- Carries a suction cup out from a robot's tool flange and leads the vacuum to it.
- Datum: the face of the adapter behind it, which has an M12 × 1.5 stud 16 mm long and an O-ring 14 × 1.5 mm round its root.
- Front: a cup stem with an M8 thread 11 mm long and an O-ring 8 × 1 mm. Its shoulder must stand at least 140 mm from the datum.
- Side: a port plate 74 mm long and 4 mm thick leads the air out. Its two M3 screws stand 25.5 and 87.5 mm from the datum, its air hole 46.5 mm, sealed by another 8 × 1 mm O-ring in a recess of the plate, 10.2 mm wide and 0.8 mm deep.
- Vacuum 0.6 bar. Parts up to 1.5 kg, about 30 N sideways at the cup in a stop.
- 800 a year.

Strength is no issue: 30 N on a 0.2 m lever is 6 N m. The seals and threads set the size. The port's O-ring needs a flat land wider than its 10.2 mm seat. On a 30 mm bar, a flat 13 mm from the axis is 15 mm wide, and leaves depth for blind M3 threads above the bore. The flat is 75 mm long, 0.5 mm longer than the plate at each end.

I turn it from 6061, 156.5 mm long. The rear bore is 10.5 mm, the M12 thread's core size, and runs 100 mm deep past the port. A 6.8 mm bore, the core size of the M8 thread, goes on to the front. No cross-plugs are needed.

The M3 holes are drilled 5.9 mm deep and stop 1.8 mm short of the bore, so they can't leak. Recesses at both ends hold the O-rings, each squeezed 20%. Anodising protects the outside.

CAD program (build123d, mm):

```python
"""Suction tube. Z points to the cup and X to the port plate; the datum, the adapter's face, lies at Z = 112.5."""

import math
from types import SimpleNamespace
from build123d import *

COARSE = {2.5: 0.45, 3: 0.5, 4: 0.7, 5: 0.8, 6: 1, 8: 1.25}


def polar(r, angle):
    return r * math.cos(math.radians(angle)), r * math.sin(math.radians(angle))


def broken(profile):
    """Corners (r, z) or (r, z, chamfer) as a plain outline."""
    points = []
    for before, corner, after in zip([profile[-1], *profile], profile, [*profile[1:], profile[0]]):
        if len(corner) == 2:
            points.append(corner)
        else:
            points += [tuple(c + (o - c) * corner[2] / math.dist(corner[:2], other[:2]) for c, o in zip(corner[:2], other)) for other in (before, after)]
    return points


def section(profile):
    return Face(Wire.make_polygon([(r, 0, z) for r, z in broken(profile)]))


def turned(profile, cove=0):
    """cove: a radius in the profile's second corner."""
    face = section(profile)
    if cove:
        face = face.fillet_2d(cove, face.vertices().sort_by_distance((profile[1][0], 0, profile[1][1]))[:1])
    return Solid.revolve(face, 360, Axis.Z)


def rod(d, z0, z1, x=0, y=0):
    return Solid.make_cylinder(d / 2, abs(z1 - z0), Plane((x, y, min(z0, z1))))


def block(x0, x1, y0, y1, z0, z1):
    return Solid.make_box(x1 - x0, y1 - y0, z1 - z0, Plane((x0, y0, z0)))


def holes(plane, spots, top, d, depth, kind="drill", through=False, head=None, pitch=None, sink=0, runout=3):
    """Like holes that go down into a plane from the height top. kind: drill, ream or tap; head: a counterbore's diameter and depth; sink: a countersink's diameter;
    runout: pitches drilled past a blind thread."""
    pitch = pitch or COARSE.get(d)
    core = round(d - pitch, 2) if kind == "tap" else d - 0.2 if kind == "ream" else d
    drilled = depth if through or kind == "drill" else depth + (runout * pitch if kind == "tap" else 1)
    return SimpleNamespace(plane=plane, spots=spots, top=top, d=d, depth=depth, kind=kind, through=through, head=head, pitch=pitch, core=core, drilled=drilled, sink=sink)


def drillings(sets):
    tools = []
    for h in sets:
        mouth = [(h.head[0] / 2, 3), (h.head[0] / 2, -h.head[1]), (h.d / 2, -h.head[1])] if h.head else [(h.sink / 2 + 0.2, 0.2), (h.d / 2, (h.d - h.sink) / 2)] if h.sink else [(h.d / 2, 0.2)]
        tip = [(h.core / 2, -h.depth), (h.core / 2, -h.drilled)] if h.drilled > h.depth else []
        end = h.depth + 0.2 * h.through
        tool = turned([(0, mouth[0][1]), *mouth, (h.d / 2, -end), *tip, (0, -max(end, h.drilled))])
        tools += [h.plane.location * Pos(x, y, h.top) * tool for x, y in h.spots]
    return tools


def facing(origin, way, x_dir=(1, 0, 0)):
    return Plane(origin, x_dir=x_dir, z_dir=way)


def radial(angle, z):
    return facing((0, 0, z), (*polar(1, angle), 0), (0, 0, 1))


ADAPTER_END = 112.5
TUBE_D = 30
TUBE_TIP = 269
TUBE_FLAT = 13
PORT_PLATE = (18, 132, 206, 4)
PORT_Z = 159
PORT_SCREWS = (138, 200)
TUBE_THREAD = (12, 1.5)
TUBE_THREAD_DEPTH = 19
TUBE_ROOM = 100
STEM_THREAD = 8
STEM_THREAD_DEPTH = 14
STEM_CORE = 6.8
TUBE_SEAL, PORT_SEAL = (17.25, 1.2), (10.2, 0.8)  # seats of the O-rings 14 x 1.5 and 8 x 1
SUCTION_TUBE = [(0, TUBE_TIP), (TUBE_D / 2, TUBE_TIP, 0.6), (TUBE_D / 2, ADAPTER_END, 0.3), (0, ADAPTER_END)]
SIDE = radial(0, 0)
TUBE_HOLES = [holes(SIDE, [(z, 0) for z in PORT_SCREWS], TUBE_FLAT, 3, 4.9, "tap", runout=2), holes(SIDE, [(PORT_Z, 0)], TUBE_FLAT, 4, 8.4, through=True)]

d, pitch = TUBE_THREAD
with BuildPart() as tube:
    revolve(section(SUCTION_TUBE), Axis.Z)
    add([rod(d, ADAPTER_END, ADAPTER_END + TUBE_THREAD_DEPTH), rod(d - pitch, ADAPTER_END, ADAPTER_END + TUBE_ROOM), rod(TUBE_SEAL[0], ADAPTER_END, ADAPTER_END + TUBE_SEAL[1])], mode=Mode.SUBTRACT)
    add([rod(STEM_THREAD, TUBE_TIP - STEM_THREAD_DEPTH, TUBE_TIP), rod(STEM_CORE, ADAPTER_END, TUBE_TIP), rod(PORT_SEAL[0], TUBE_TIP - PORT_SEAL[1], TUBE_TIP)], mode=Mode.SUBTRACT)
    add(block(TUBE_FLAT, TUBE_D, -TUBE_D, TUBE_D, PORT_PLATE[1] - 0.5, PORT_PLATE[2] + 0.5), mode=Mode.SUBTRACT)
    add(drillings(TUBE_HOLES), mode=Mode.SUBTRACT)

result = tube.part
```
